The user sets a jig's cutting depth by fixing this stop anywhere along a hardened 15 mm spindle, and at full depth it lands with 150 N while turning at up to 3,000 rpm. It lands on a bearing's washer, 26 mm across, which turns with it; round the washer is a fixed cap 29.2 mm across, with its rim 0.5 mm lower, which the stop must not rub. Height is taken from the cutting depth, so keep it within 12 mm, and nothing may stick out that could catch a sleeve; the yearly number is 5,000.

Only the turning washer may be touched, so the collar lands on a hub 24 mm across. The hub is 1.5 mm high, which holds the 26 mm body 2 mm clear of the fixed cap's rim.

An M5 set screw locks it at any height. Tightened to 2 N m it presses with about 2 kN, and friction at its tip and on the far side of the bore holds 2 x 0.15 x 2,000 = 600 N against the 150 N landing. The wall is 5.5 mm thick, so a 5 mm long screw ends below the surface and cannot catch a sleeve.

The whole collar is 10.5 mm high. It is turned from free-cutting steel bar, cross drilled, tapped and zinc plated. The bore is 15.03 mm, close enough to keep the landing face square, and chamfered so that it slips on easily. The body's outer edges are chamfered too.

The model, in CadQuery:

```python
"""Depth collar."""

import cadquery as cq

PLAY = 0.03  # the spindle is stock h6 shafting, and the collar's bore is this much over
LEAD_IN = 0.3
SPINDLE_D = 15
COLLAR_CHAMFER = 0.7
COLLAR_D, COLLAR_H, COLLAR_HUB_D, COLLAR_HUB = 26, 10.5, 24, 1.5
SET_SCREW_Z = (COLLAR_H + COLLAR_HUB) / 2

hub = cq.Workplane("XY").circle(COLLAR_HUB_D / 2).extrude(COLLAR_HUB)
set_screw = cq.Workplane("YZ", origin=(0, 0, SET_SCREW_Z)).circle(2.5).extrude(-COLLAR_D)  # M5

collar = (
    cq.Workplane("XY", origin=(0, 0, COLLAR_HUB))
    .circle(COLLAR_D / 2)
    .extrude(COLLAR_H - COLLAR_HUB)
    .edges("%CIRCLE")
    .chamfer(COLLAR_CHAMFER)
    .union(hub)
    .faces(">Z")
    .workplane(origin=(0, 0, 0))
    .hole(SPINDLE_D + PLAY)
    .faces("<Z or >Z")
    .edges(cq.selectors.RadiusNthSelector(0))
    .chamfer(LEAD_IN)
    .cut(set_screw)
)

result = collar
```
